A hand prosthesis is held on by a strap of coated webbing, 15 mm wide and 2 mm thick, that winds round the base of the thumb. Design the piece that the wearer pinches between finger and thumb to draw this strap along. It is fixed to the strap's outer face and may cover up to 12 mm of its width. It must stick out 6 to 10 mm past one edge, and take a pull of about 50 N. It lies near the skin, gets wet and is washed with soap. 150 are needed a year.

The tab has to be soft at the skin, washable and easy to join to webbing. The strap's own material does all three: coated polyester webbing, 2 mm thick, sewn on. A metal or hard plastic tab would need a rivet and would press on the thumb.

It is cut flat by laser, which melts the yarns' ends so that they don't fray. The tab is 18.3 mm long. It starts 3 mm beyond the strap's centreline, so about 10.6 mm lies on the strap for the stitches and some 7.7 mm stands free to pinch. It is 13 mm wide at the sewn end and narrows to 11 mm at the free end. The corners are rounded, 5 mm at the sewn end and 2 mm at the free one, so that none of them catches or lifts.

The model, in build123d:

```python
"""Pull tab."""

import math
from functools import cache
from build123d import *

def turned(point, angle, about=Vector()):
    return (Vector(point) - about).rotate(Axis.Z, angle) + about


def polar(radius, angle):
    return turned((radius, 0), angle)


def heading(way):
    return math.degrees(math.atan2(way.Y, way.X))


STRAP_THICK = 2
TAB_WIDE = 13
TAB_LONG = 18.3


def corner(point, rounding=0):
    return Vector(point), 0, rounding


def outline(*nodes):
    """The face inside tangent lines from node to node, anticlockwise."""
    runs, edges = [], []
    for (a, ra, _), (b, rb, _) in zip(nodes, nodes[1:] + nodes[:1]):
        way = heading(b - a) - math.degrees(math.asin((rb - ra) / (b - a).length))
        runs.append([a + polar(ra, way - 90), b + polar(rb, way - 90), way])
    for k, (_, _, rounding) in enumerate(nodes):
        before, after = runs[k - 1], runs[k]
        back = rounding * abs(math.tan(math.radians(after[2] - before[2]) / 2))
        before[1], after[0] = before[1] - polar(back, before[2]), after[0] + polar(back, after[2])
    for before, after in zip(runs, runs[1:] + runs[:1]):
        edges.append(Edge.make_line(before[0], before[1]))
        if (after[0] - before[1]).length > 1e-6:
            edges.append(Edge.make_tangent_arc(before[1], polar(1, before[2]), after[0]))
    return Face(Wire(edges))


def polygon(*points):
    """A face from points (x, y) or (x, y, corner radius)."""
    return outline(*(corner(p[:2], *p[2:]) for p in points))


@cache
def make_pull_tab():
    with BuildPart() as tab:
        extrude(polygon((-3, -TAB_WIDE / 2, 5), (TAB_LONG - 3, -TAB_WIDE / 2 + 1, 2), (TAB_LONG - 3, TAB_WIDE / 2 - 1, 2), (-3, TAB_WIDE / 2, 5)), STRAP_THICK)
    return tab.part


result = make_pull_tab()
```
